Needed: the fixed counter-face of a servo motor's holding brake. Springs press a friction disc against it with 204 N, and it takes half of the 3.4 N·m brake torque.

Datum: its rubbing face, z to the rear, centred on the shaft. The disc's lining touches it between diameters 43 and 51. The disc also has a boss, 39.6 across, that reaches to z = -2.2 and turns with the shaft. Three spacers, 6.5 across with 3.3 bores, stand on the rubbing face, on a 58.5 circle 120° apart; the brake's body behind them has M3 threads.

Two wires pass outside radius 33.3. Phase wires run in front, so nothing may stand out forward. The rubbing face sets the brake's 0.2 gap, so it must be flat. Dry, warm, some lining dust. 20,000 a year.

A flat ring is enough, blanked from 3 mm DC01 sheet and ground on both faces to 2.8, since a bowed face would eat into a 0.2 mm gap. Zinc plating keeps it from rusting.

The bore of 41 clears the turning boss by 0.7 a side and stays inside the lining's 43. The outside is 66, just under the wires.

Three holes of 3.4 are countersunk to 5.8 from the front, so the M3 heads lie flush and nothing meets the phase wires.

The lining's force bends the ring between its screws. Each 61 mm span carries 68 N, which gives 68 × 61 / 12 = 346 N·mm. At a screw hole the countersink leaves 6.7 x 2.8 mm of section, so the stress is about 40 MPa, low for this steel.

The part in FreeCAD (millimetres):

```python
"""Brake plate. Here z = 0 is the front face, and z runs to the rear: the rubbing face, the brief's datum, is at z = 2.8."""

import math
import FreeCAD as App
import Part
from FreeCAD import Vector

CLEARANCE_HOLE = {3: 3.4, 4: 4.5}
BRAKE_D = 66
BRAKE_PCD = 58.5
BRAKE_MOUNT_ANGLE = 15
COLLAR_ANGLE = BRAKE_MOUNT_ANGLE + 90
PLATE_T = 2.8  # ground from 3 mm sheet
PLATE_BORE = 41
COUNTERSINK_D = 5.8


def polar(radius, degrees):
    return radius * math.cos(math.radians(degrees)), radius * math.sin(math.radians(degrees))


def ring_of(radius, count, start):
    return [polar(radius, start + k * 360 / count) for k in range(count)]


def ring(bore, outside, length):
    return Part.makeCylinder(outside / 2, length).cut(Part.makeCylinder(bore / 2, length))


plate = ring(PLATE_BORE, BRAKE_D, PLATE_T)
hole_r = CLEARANCE_HOLE[3] / 2
sink_r = COUNTERSINK_D / 2
sink_depth = sink_r - hole_r  # 90 degree countersink
for x, y in ring_of(BRAKE_PCD / 2, 3, COLLAR_ANGLE):
    plate = plate.cut(Part.makeCylinder(hole_r, PLATE_T, Vector(x, y, 0)))
    plate = plate.cut(Part.makeCone(sink_r, hole_r, sink_depth, Vector(x, y, 0)))

result = plate
Part.show(result)
```
